- Carries the switchgear of a circulator. It is wired on the bench, then put into its box from the front.
- Datum: the plate's middle, seen from the front; (right, up).
- The box is 501 x 604 inside. Four M5 seats at 440 x 540 hold the plate 12.8 off its back.
- 4.2 x 9.5 tapping screws hold:
  - rails at heights 65 and −75, and ducts at 135, −5 and −145: each at −195, 0, 195
  - terminal rail at height −215: at −67, 217
  - side duct at −220: at heights −115, 105
  - two heat sinks at (−190, −215) and (−112, −215): screws 62 apart sideways
  - tie saddles at (223, −115), (223, 70), (0, 240)
- Two circuit boards, centred at (±100, 215), stand on pressed-in spacers of 4.2 diameter, at −85, 0, 85 by ±45.
- Load: about 8 kg of devices and wires. Mass is tight.
- Dry; 200 a year.

Everything has to be mounted and wired before the plate meets its box, so it is a flat sheet with all its holes cut beforehand: 4 for the box's seats, 26 for tapping screws and 12 for the boards' spacers. A laser cuts outline and holes in one setting, so rails, ducts and boards fall into place without marking out.

At 470 x 570 mm it leaves about 16 mm to the box all round, room to lower it in with its wires on. The corners are rounded to 5 mm.

The sheet is 2 mm thick. A 4.2 mm tapping screw has a pitch of about 1.4 mm, so it finds more than one full turn in a 3.2 mm hole, and no nuts are needed behind. 3 mm would add 470 x 570 x 1 mm of steel, 2.1 kg.

Galvanised steel is enough in a dry box. The longest screw points stand 6.5 mm out behind, inside the 12.8 mm gap.

The part in build123d (millimetres):

```python
"""Mounting plate."""

from build123d import *

def corners(w, h, about=(0, 0)):
    return [(about[0] + i * w / 2, about[1] + j * h / 2) for j in (-1, 1) for i in (-1, 1)]


CLEAR = {3: 3.4, 4: 4.5, 5: 5.5, 6: 6.6, 8: 9}  # clearance holes, ISO 273 medium
PILOT = 3.2  # for tapping screws 4.2
PLATE_W, PLATE_H, PLATE_T, PLATE_SCREWS = 470, 570, 2, (440, 540)
ROW_SCREWS_X = (-195, 0, 195)
BOARD_ROW, BREAKER_ROW, CONTACTOR_ROW, TERMINAL_ROW, DUCT_ROWS = 215, 65, -75, -215, (135, -5, -145)
DUCT_T = 1.5
SIDE_DUCT_X = 220
SIDE_DUCT_SCREWS = (-110, 110)
TERMINAL_SCREWS_X = (-67, 217)
BOARDS_X = (-100, 100)
BOARD_HOLES = [(x, y) for y in (-45, 45) for x in (-85, 0, 85)]
RELAYS_X = (-190, -112)
SINK_HOLES = 62
SADDLE_FLOOR = 1.5
PLATE_TIES = [(SIDE_DUCT_X + 3, -115), (SIDE_DUCT_X + 3, 70), (0, 240)]  # of the wires to the door, to the fan and to the screens


def holes(d, spots):
    """Through holes along z."""
    with Locations(*spots):
        Hole(d / 2)


def pad(w, h, r, z0, z1, at=(0, 0), mode=Mode.ADD):
    with BuildSketch(Plane.XY.offset(z0)) as outline:
        with Locations(at):
            RectangleRounded(w, h, r)
    extrude(outline.sketch, amount=z1 - z0, mode=mode)


def standoff_spots():
    return [(middle + x, BOARD_ROW + y) for middle in BOARDS_X for x, y in BOARD_HOLES]


def plate_screw_spots():
    """Screws of rails, heat sinks, ducts and tie saddles, each with the thickness that it holds."""
    rails = [(x, row, 1) for row in (BREAKER_ROW, CONTACTOR_ROW) for x in ROW_SCREWS_X] + [(x, TERMINAL_ROW, 1) for x in TERMINAL_SCREWS_X]
    sinks = [(x + s * SINK_HOLES / 2, TERMINAL_ROW, 3) for x in RELAYS_X for s in (-1, 1)]
    ducts = [(x, row, DUCT_T) for row in DUCT_ROWS for x in ROW_SCREWS_X] + [(-SIDE_DUCT_X, DUCT_ROWS[1] + y, DUCT_T) for y in SIDE_DUCT_SCREWS]
    return rails + sinks + ducts + [(*at, SADDLE_FLOOR) for at in PLATE_TIES]


with BuildPart() as plate:
    pad(PLATE_W, PLATE_H, 5, -PLATE_T, 0)
    holes(CLEAR[5], corners(*PLATE_SCREWS))
    holes(PILOT, plate_screw_spots())
    holes(4.2, standoff_spots())

result = plate.part
```
